Closes the rear end of a power track's aluminium housing, and is the one point that fixes the live bars lengthwise. Datum: the housing's end face and centre line, with z 0 at 1 below its underside, in mm. The housing is 162 wide, with its top at z 60. The rails on it stop 52 short of the end, where a saddle carries them on, up to z 68.

Four bars, 11.5 wide, stand from z 14 to 51.5 at x −28, −4.5, 19 and 42.5, in plastic sleeves 15 wide with tops at z 53.5. Below the bars the sleeves' open mouths reach down to z 2 and are up to 19 wide. Bar and sleeve share a notch 4.5 long, centred 31.25 out, its floor at z 48.5. A sleeve with its bar weighs about 4 kg. An earth blade, 5 wide, stands at x −57 between the same heights.

All are in place already and run 93 out (sleeves 37), so the plate must come from above. A joint pack takes the last 50. Screws of 5.5 x 19 go into ports at (−71.5, 41), (−76, 19), (65.5, 41) and (70, 19). Slots in the housing's top edges, with floors at z 51, bring drips to the plate. 400 V between bars; 20,000 a year.

Coming on from above means that every window is open below. The top of each live window then becomes the tooth: 3.5 thick, reaching down to z 49, so it enters the notch by 2.5 and leaves 1 mm of float. The weight of bar and sleeve on a tilted section is only about 40 N a tooth.

Glass-filled PA6 V0 is stiff and flame-retardant, and it moulds in two plates drawn along the bars with 1 degree of draft. The flange is 8 thick but cored to walls of 2.5, with bosses at the screws. A collar stands 25 beyond it to reach the notches. Ribs between the bars run 7 further and lengthen the creepage path; they end 40 out, clear of the joint.

Behind the flange a dam under each edge slot turns drips out through a notch in the rim.

The model, in FreeCAD:

```python
"""Rear plate."""

import math

import FreeCAD as App
import Part
from FreeCAD import Vector

WIDTH = 165
HEIGHT = 69
WALL, PLAY, EDGE_R = 2.5, 0.25, 0.5
PITCH, FIRST_X = 23.5, -28
BAR_XS = [FIRST_X + i * PITCH for i in range(4)]
GAP_XS = [x - PITCH / 2 for x in BAR_XS]
BAR_W, BAR_H, BAR_R, BAR_Z = 11.5, 37.5, 4.5, 14
EARTH_X, EARTH_W, EARTH_R = -57, 5, 2
PLATE_T, PLATE_CLIP, PLATE_FOOT, PLATE_R = 8, (13.5, 14.5), 5, 3.5
DRAFT, SHUT_OFF, MOULD_R = 1, 3, 0.7  # for the mould
COLLAR_XS, COLLAR_TOP, COLLAR_L = (-63.5, 54), 59.5, 25
COLLAR_FRONT = PLATE_T + COLLAR_L
ARCH_Z = 14.5
RIB_W, RIB_L, RIB_DRAFT = 7, 7, 6
GUSSET_ZS, GUSSET_W, GUSSET_L, GUSSET_T = (27, 51), 14, 20, 2
PORTS = [(-71.5, 41), (-76, 19), (65.5, 41), (70, 19)]
PLATE_HOLE, PLATE_BOSS, TIE_T = 6.5, 10.5, 1.5  # behind the flange
DRAIN_H, DRAIN_DEPTH = 3, 2.5  # lets drips out of the housing's edge slots
WINDOW_PLAY = 0.5  # round each sleeve and the earth blade in the collar
TOOTH_T = 3.5
NOTCH_DEPTH = 3
EDGE_SLOT_Z = 51
LINER_T = 1.5
SIDES = (-1, 1)


def between(x0, x1, z0, z1):
    return [(x0, z0), (x1, z0), (x1, z1), (x0, z1)]


def mirrored(half):
    return [(-x, z) for x, z in reversed(half)]


def round_topped(x, y, width, depth, height, radius):
    """A window that stands on BAR_Z, with its two upper corners rounded."""
    box = Part.makeBox(width, depth, height, Vector(x - width / 2, y, BAR_Z))
    corners = [
        e
        for e in box.Edges
        if e.CenterOfMass.z > BAR_Z + height - 0.001 and abs(e.CenterOfMass.x - x) > width / 2 - 0.001
    ]
    return box.makeFillet(radius, corners)


def flange_outline():
    x = WIDTH / 2
    half = [(x - PLATE_FOOT, 0), (x, PLATE_FOOT), (x, HEIGHT - PLATE_CLIP[1]), (x - PLATE_CLIP[0], HEIGHT)]
    return half + mirrored(half)


def rounded(outline, radius, inset, y):
    """A wire at y: the outline with its corners rounded by the radius, then moved in by the inset."""
    points = [Vector(px, y, pz) for px, pz in outline]
    scale = (radius - inset) / radius
    arcs = []
    for i, corner in enumerate(points):
        back = (points[i - 1] - corner).normalize()
        onward = (points[(i + 1) % len(points)] - corner).normalize()
        inward = (back + onward).normalize()
        half_angle = back.getAngle(onward) / 2
        centre = corner + inward * (radius / math.sin(half_angle))
        reach = radius / math.tan(half_angle)
        start = centre + (corner + back * reach - centre) * scale
        end = centre + (corner + onward * reach - centre) * scale
        arcs.append((start, centre - inward * (radius - inset), end))
    edges = []
    for arc, following in zip(arcs, arcs[1:] + arcs[:1]):
        edges.append(Part.Arc(*arc).toShape())
        edges.append(Part.LineSegment(arc[2], following[0]).toShape())
    return Part.Wire(edges)


def drafted_round(outline, radius, length, draft, inset=0):
    """Extrude a rounded outline forwards from y = 0. Its walls lean in by the draft."""
    lean = length * math.tan(math.radians(draft))
    near = rounded(outline, radius, inset, 0)
    far = rounded(outline, radius, inset + lean, length)
    return Part.makeLoft([near, far], True, True)


def drafted(x0, x1, z0, z1, length, draft, start=0):
    """Extrude a rectangle forwards from y = start. Its walls lean in by the draft and its corners stay sharp."""
    lean = length * math.tan(math.radians(draft))
    return Part.makeWedge(
        x0, start, z0, z0 + lean, x0 + lean,
        x1, start + length, z1, z1 - lean, x1 - lean,
    )


def drafted_boss(x, z, length):
    """A boss that widens forwards by the draft. Its seam faces the rim, inside the tie."""
    radius, out = PLATE_BOSS / 2, math.copysign(1, x)
    boss = Part.makeCone(radius, radius + length * math.tan(math.radians(DRAFT)), length)
    turn = App.Rotation(Vector(out, 0, 0), Vector(0, 0, -out), Vector(0, 1, 0), "ZXY")
    boss.Placement = App.Placement(Vector(x, 0, z), turn)
    return boss


def end_plate_outside():
    """The plate before it is cored. It bears on the housing at y = 0."""
    plate = drafted_round(flange_outline(), PLATE_R, PLATE_T, DRAFT)
    plate = plate.makeFillet(2 * EDGE_R, [e for e in plate.Edges if e.CenterOfMass.y > PLATE_T - 0.01])
    collar = drafted_round(between(*COLLAR_XS, ARCH_Z - 2, COLLAR_TOP), 2 * MOULD_R, COLLAR_FRONT, DRAFT)
    plate = plate.fuse(collar).removeSplitter()
    collar_root = App.BoundBox(
        COLLAR_XS[0] - 1, PLATE_T - 0.01, ARCH_Z - 3,
        COLLAR_XS[1] + 1, PLATE_T + 0.01, COLLAR_TOP + 1,
    )
    plate = plate.makeFillet(MOULD_R, [e for e in plate.Edges if collar_root.isInside(e.CenterOfMass)])
    # Ribs lengthen the creepage path from bar to bar.
    added = [
        drafted(x - RIB_W / 2, x + RIB_W / 2, ARCH_Z, COLLAR_TOP - 1, RIB_L, RIB_DRAFT, COLLAR_FRONT)
        for x in GAP_XS
    ]
    for z in GUSSET_ZS:
        for x, out in zip(COLLAR_XS, SIDES):
            tip_x, tip_t = x - out * WALL / 2, GUSSET_T * 0.7
            gusset = Part.makeWedge(
                x - GUSSET_W, PLATE_T, z - GUSSET_T / 2, z - tip_t / 2, tip_x - WALL / 4,
                x + GUSSET_W, PLATE_T + GUSSET_L, z + GUSSET_T / 2, z + tip_t / 2, tip_x + WALL / 4,
            )
            added.append(gusset)
    for shape in added:
        plate = plate.fuse(shape)
    # The sleeves' mouths run out through the arch between the legs.
    arch = drafted(*COLLAR_XS, -1, ARCH_Z, COLLAR_FRONT + RIB_L, -SHUT_OFF)
    return plate.cut(arch).removeSplitter()


def end_plate(face_t, play, tooth):
    """The windows are open below, so the plate drops over the bars and their sleeves. The tops of the live bars' windows are teeth in the notches."""
    inside, dam = COLLAR_FRONT - face_t, EDGE_SLOT_Z - (WALL - TIE_T) / 2
    plate = end_plate_outside()

    depth = PLATE_T - WALL
    core = drafted_round(flange_outline(), PLATE_R, depth, DRAFT, WALL)
    kept = [
        drafted(*COLLAR_XS, 0, COLLAR_TOP, depth, -DRAFT),
        drafted(COLLAR_XS[0] - WALL, COLLAR_XS[1] + WALL, 0, ARCH_Z + 1.5, depth, -DRAFT),
    ]
    for x, z in PORTS:
        kept.append(drafted_boss(x, z, depth))
        kept.append(drafted(*sorted((x, 2 * x)), z - TIE_T / 2, z + TIE_T / 2, depth, -DRAFT))
    # A dam under each edge slot turns drips out through a notch in the rim.
    kept.append(drafted(-WIDTH, WIDTH, dam - TIE_T, dam, depth, -DRAFT))
    for shape in kept:
        core = core.cut(shape)
    plate = plate.cut(core).removeSplitter()
    core_floor = [e for e in plate.Edges if abs(e.CenterOfMass.y - depth) < 0.001]
    plate = plate.makeFillet(MOULD_R, core_floor)

    for side in SIDES:
        x = side * WIDTH / 2
        plate = plate.cut(drafted(x - 2 * WALL, x + 2 * WALL, dam, dam + DRAIN_H, DRAIN_DEPTH, DRAFT))
    plate = plate.removeSplitter()

    room = between(COLLAR_XS[0] + WALL, COLLAR_XS[1] - WALL, 0, COLLAR_TOP - WALL)
    plate = plate.cut(drafted_round(room, 2 * MOULD_R, inside, DRAFT))

    rib_h = COLLAR_TOP - 1.5 * WALL
    for x in GAP_XS:
        rib_core = drafted(x - RIB_W / 4, x + RIB_W / 4, 0, rib_h, face_t + RIB_L - WALL, RIB_DRAFT, inside)
        plate = plate.cut(rib_core)

    below_teeth = Part.makeBox(
        WIDTH, 3 * COLLAR_FRONT, BAR_Z + BAR_H + WINDOW_PLAY - tooth, Vector(-WIDTH / 2, 0, 0)
    )
    for x in BAR_XS:
        window = round_topped(x, inside, BAR_W + 2 * play, face_t, BAR_H + play, BAR_R + play)
        plate = plate.cut(window.common(below_teeth))
    earth_window = round_topped(
        EARTH_X, inside, EARTH_W + 2 * WINDOW_PLAY, face_t, BAR_H + WINDOW_PLAY, EARTH_R + WINDOW_PLAY
    )
    plate = plate.cut(earth_window)
    for x, z in PORTS:
        plate = plate.cut(Part.makeCylinder(PLATE_HOLE / 2, PLATE_T, Vector(x, 0, z), Vector(0, 1, 0)))
    return plate.removeSplitter()


result = end_plate(TOOTH_T, PLAY + LINER_T + WINDOW_PLAY, NOTCH_DEPTH)
Part.show(result)
```
